We need the lift-off cover for the engine bay, one a machine, 60 a year. x runs forward, y left, z up from the ground.

It rests on two side rails, y ±400 to ±452, whose tops run through z 515 at x −36, 610 at 173, 623 at 264 and 552 at 560. Rubber latches at x 58 and 503 on each rail pull on keepers about 82 mm up, each held by one M5 screw. Ahead, a second hood meets it at x 561, where a roll bar, 60 mm wide fore and aft, arches over. An air pre-cleaner, 202 mm across, stands at x −95, y −215, through roof height.

Inside, ducts reach z 930, and a hot shield reaches y 392 at z 665. Stay below z 1,000 and within y ±450. Hot air must get out; screens are bonded behind the openings. Three bow handles have M6 screws 117 mm apart. Branches will strike it.

A cover that branches hit and one person lifts suits thin steel: 2 mm DC01, laser-cut flat and rolled at both shoulders to a 150 mm radius. A moulding would need a large tool for 60 a year.

The roof is at z 975, well over the ducts. The sides lean in by 5° from y 425 at z 520, and still pass the hot shield by 18 mm. The lower edge follows the rails.

The rear edge slopes, so that the roof begins near x 100; carried back to x −36 it would run into the pre-cleaner, which reaches x 6. In front the sides run to x 559.5, but the upper part stops at x 528, 3 mm behind the roll bar.

Two windows in each side and two in the roof let heat out, with 24 mm corner radii. Holes of 5.5 mm take the keepers' screws, and 6.6 mm the handles'.

The part in CadQuery (millimetres):

```python
"""Main hood."""

import math
import cadquery as cq

RIGHT, LEFT = SIDES = (-1, 1)
CLEAR = {5: 5.5, 6: 6.6}
RAIL = [(-45, 511), (173, 610), (264, 623), (825, 488), (930, 533)]  # the line that the hoods stand on
HOOD_T, HOOD_Y, HOOD_LOW, HOOD_TOP, HOOD_LEAN, SHOULDER_R = 2, 425, 520, 975, 5, 150
SEAM_X = 561
VENT_R = 24
REAR_VENT = [(58, 664), (274, 688), (282, 829), (127, 829)]
MIDDLE_VENT = [(326, 676), (482, 639), (488, 829), (334, 829)]
ROOF_VENT = [(230, 200), (230, 50), (470, 50), (470, 200)]
ROOF_HANDLE_X = 275
SIDE_HANDLE = (258, 647)
HANDLE_SPAN = 117
LATCH_XS, LATCH_Y, KEEPER_UP = (58, 503), 440, 82
ROLL_BAR = (60, 50)


def sin(degrees):
    return math.sin(math.radians(degrees))


def cos(degrees):
    return math.cos(math.radians(degrees))


def tan(degrees):
    return math.tan(math.radians(degrees))


def heading(a, b):
    return math.degrees(math.atan2(b[1] - a[1], b[0] - a[0]))


def other_side(corners):
    return [(x, -y) for x, y in corners]


def height_on(path, x):
    """The height and the slope of a path at x."""
    a, b = next((a, b) for a, b in zip(path, path[1:]) if a[0] <= x <= b[0])
    return a[1] + (x - a[0]) * tan(heading(a, b)), heading(a, b)


def flank(s):
    """The plane of the hoods' side, its normal outward; (x, z) lies at on_flank."""
    return cq.Plane((0, s * HOOD_Y, HOOD_LOW), (-s, 0, 0), (0, s * cos(HOOD_LEAN), sin(HOOD_LEAN)))


def on_flank(corners, s):
    return [(-s * x, (z - HOOD_LOW) / cos(HOOD_LEAN)) for x, z in corners]


def keeper_hole(x, s, below=12):
    """On the hood's side, below where the knob of the latch at x bears."""
    z, slope = height_on(RAIL, x)
    knob = (
        cq.Location((x, s * LATCH_Y, z))
        * cq.Location((0, 0, 0), (0, 1, 0), -slope)
        * cq.Location((0, 0, 0), (1, 0, 0), s * HOOD_LEAN)
        * cq.Location((0, 0, KEEPER_UP))
    ).toTuple()[0]
    local = flank(s).toLocalCoords(cq.Vector(*knob))
    turn = -s * slope
    return local.x + below * sin(turn), local.y - below * cos(turn)


HOOD_LINE = [(x, z + 0.2) for x, z in RAIL]


def hood_body():
    """The solid that the hood wraps: leaning sides, a level top and round shoulders."""
    half = [(HOOD_Y - (z - HOOD_LOW) * tan(HOOD_LEAN), z) for z in (HOOD_LOW - 600, HOOD_TOP)]
    return (
        cq.Workplane("YZ", origin=(-100, 0, 0))
        .polyline(half + [(-y, z) for y, z in half[::-1]])
        .close()
        .extrude(1000)
        .edges("|X and >Z")
        .fillet(SHOULDER_R)
    )


def window(plane, corners):
    """A round-cornered window through the hood's sheet."""
    return (
        cq.Workplane(plane)
        .polyline(corners)
        .close()
        .extrude(2 * HOOD_T, both=True)
        .edges(cq.selectors.ParallelDirSelector(plane.zDir))
        .fillet(VENT_R)
    )


def holes(d, plane, points):
    return cq.Workplane(plane).pushPoints(points).circle(d / 2).extrude(2 * HOOD_T, both=True)


notch = SEAM_X - ROLL_BAR[0] / 2 - 3
trim = (
    cq.Workplane("XZ")
    .polyline([
        (-36, height_on(HOOD_LINE, -36)[0]),
        *HOOD_LINE[1:3],
        (SEAM_X - 1.5, height_on(HOOD_LINE, SEAM_X - 1.5)[0]),
        (SEAM_X - 1.5, 850),
        (notch, 868),
        (notch, 990),
        (108, 990),
        (-29, 668),
    ])
    .close()
    .extrude(500, both=True)
    .edges(cq.selectors.NearestToPointSelector((-29, 0, 668)))
    .fillet(60)
)

# the sheet lies inside the body's skin, its edges square to the skin
skin = hood_body().faces("not(|X or <Z)").vals()
sheets = [piece.thicken(-HOOD_T) for face in skin for piece in face.intersect(trim.val()).Faces()]
hood = cq.Workplane("XY").newObject(sheets).combine()

roof = cq.Plane((0, 0, HOOD_TOP), (1, 0, 0), (0, 0, 1))
for s in SIDES:
    handle_x, handle_y = on_flank([SIDE_HANDLE], s)[0]
    hood = (
        hood.cut(window(flank(s), on_flank(REAR_VENT, s)))
        .cut(window(flank(s), on_flank(MIDDLE_VENT, s)))
        .cut(window(roof, ROOF_VENT if s == LEFT else other_side(ROOF_VENT)))
        .cut(holes(CLEAR[5], flank(s), [keeper_hole(x, s) for x in LATCH_XS]))
        .cut(holes(CLEAR[6], flank(s), [(handle_x + end * HANDLE_SPAN / 2, handle_y) for end in (-1, 1)]))
    )
hood = hood.cut(holes(CLEAR[6], roof, [(ROOF_HANDLE_X + end * HANDLE_SPAN / 2, 0) for end in (-1, 1)]))

result = hood
```
